- Brings the mains to the winding of a small fan motor: 230 V, 0.3 A.
- Datum: the outer face of the bobbin's plastic terminal block. The block is 14.2 mm deep behind it and is moulded round the tab.
- Outside, a standard 6.3 x 0.8 mm female connector is pushed on and pulled off by hand, square to the face.
- A sleeved winding lead arrives along the face and is wrapped and soldered 1.5 mm in front of it.
- Surroundings: air of 70 °C, beside a hot winding.
- Two to a motor, 17 mm apart: 400,000 a year.

The connector fixes the blade at 6.3 x 0.8 mm. Brass C260 is springy enough for repeated plugging and stamps cleanly; tin makes it easy to solder and keeps the contact good.

The tab is 22 mm long, with 12 mm outside the block and 10 mm in it. Plastic flows through a 2.5 mm hole in the root and keys it, so pulling off the connector doesn't rely on the plastic's grip alone.

Two round notches, 1.5 mm from the face, keep the wrapped lead in place until it is soldered. They leave 5.1 x 0.8 mm of brass, ample for 0.3 A.

A 1.7 mm hole takes the connector's detent. The tip is bevelled by 10° on both faces over 1 mm, and its corners are cut, so the connector finds its way on.

The part in FreeCAD (millimetres):

```python
"""Coil tab."""

import FreeCAD as App
import Part
from FreeCAD import Vector
from math import radians, tan

TAB_W, TAB_T, TAB_DETENT, TAB_BEVEL, TAB_LEAD = 6.3, 0.8, 1.7, 10, 1  # 6.3 x 0.8 tabs, DIN 46244
TAB_OUT = 12
TAB_NOTCH = 1.5
TAB_IN, TAB_KEY = 10, 2.5  # the tabs' roots are moulded in, keyed through a hole
start = -TAB_IN
end = TAB_OUT
hole_x = -0.6 * TAB_IN
hole_d = TAB_KEY

tab = Part.makeBox(end - start, TAB_W, TAB_T, Vector(start, -TAB_W / 2, 0))
corners = [
    e for e in tab.Edges
    if all(abs(v.X - end) < 1e-6 for v in e.Vertexes) and abs(e.CenterOfMass.z - TAB_T / 2) < 1e-6
]
tab = tab.makeChamfer(0.9, corners)

# notches in which the wire is wrapped before it is soldered
notches = [Part.makeCylinder(0.6, TAB_T, Vector(TAB_NOTCH, y, 0)) for y in (-TAB_W / 2, TAB_W / 2)]
key = Part.makeCylinder(hole_d / 2, TAB_T, Vector(hole_x, 0, 0))
detent = Part.makeCylinder(TAB_DETENT / 2, TAB_T, Vector(end - 4.2, 0, 0))

# lead-in on both faces
drop = TAB_LEAD * tan(radians(TAB_BEVEL))
lead_in = []
for profile in (
    [(end - TAB_LEAD, 0), (end, 0), (end, drop)],
    [(end - TAB_LEAD, TAB_T), (end, TAB_T - drop), (end, TAB_T)],
):
    points = [Vector(x, -TAB_W, z) for x, z in profile]
    wire = Part.makePolygon(points + points[:1])
    lead_in.append(Part.Face(wire).extrude(Vector(0, 2 * TAB_W, 0)))

result = tab.cut(notches + [key, detent] + lead_in).removeSplitter()
Part.show(result)
```
